A drive wheel sits on a sprung rocker that swings 5 degrees down and 4 up. I need the pin it swings on. The rocker carries a bronze bush, 20 mm bore, 25 mm outside and 25 mm long, whose inner end lies against the frame's side wall. That wall is 10 mm of steel with an M10 through thread on the pivot axis.

The pin must keep the rocker from sliding off outward, and it must never clamp the bush, whatever length the bush comes out at. Expect about 400 N across the pin from the wheel, and as much again along the floor when braking, both 35 mm outboard of the bush's middle. Dust and some damp get in. The rocker must come off for service with ordinary tools. Quantity: 400 a year.

The bush must run free while the pin is clamped hard, so the pin is a shouldered sleeve that an M10 screw pulls against the wall. The screw's force goes through the sleeve and bypasses the bush.

The journal is 25.4 mm long for a 25 mm bush. Those 0.4 mm of end play take up a bush that is a little long. The diameter is 19.96 mm, a running fit in the 20 mm bore. With 400 N both ways the resultant is 570 N, and 570 / (20 x 25) = 1.1 MPa on average, and about 11 MPa at the bush's ends from the overhang.

A head 32 mm across and 4 mm thick overlaps the 25 mm bush all round and holds the rocker on. The 10.5 mm bore passes the screw.

C45 gives the bush a harder partner than mild steel. The pin is turned in two chuckings and comes off with one screw.

CAD program (CadQuery, mm):

```python
"""Rocker pivot."""

import cadquery as cq

LEAD_IN = 0.4  # chamfer on every turned edge
SLIP = 0.04  # play of the journal in the bush, on the diameter

ROCKER_BUSH = (20, 25, 25)
ROCKER_END_PLAY = 0.4
PIVOT_HEAD_T = 4

journal, length = ROCKER_BUSH[0] / 2 - SLIP / 2, ROCKER_BUSH[2] + ROCKER_END_PLAY
pivot = (
    cq.Workplane("XY")
    .circle(journal)
    .extrude(length)
    .faces(">Z")
    .workplane()
    .circle(16)
    .extrude(PIVOT_HEAD_T)
    .faces(">Z")
    .workplane()
    .hole(2 * 5.25)
)

# every edge but the inside corner under the head
pivot = (
    pivot.edges("%CIRCLE")
    .filter(lambda e: e.Center().z < length / 2 or abs(e.radius() - journal) > 0.01)
    .chamfer(LEAD_IN)
)

result = pivot
```
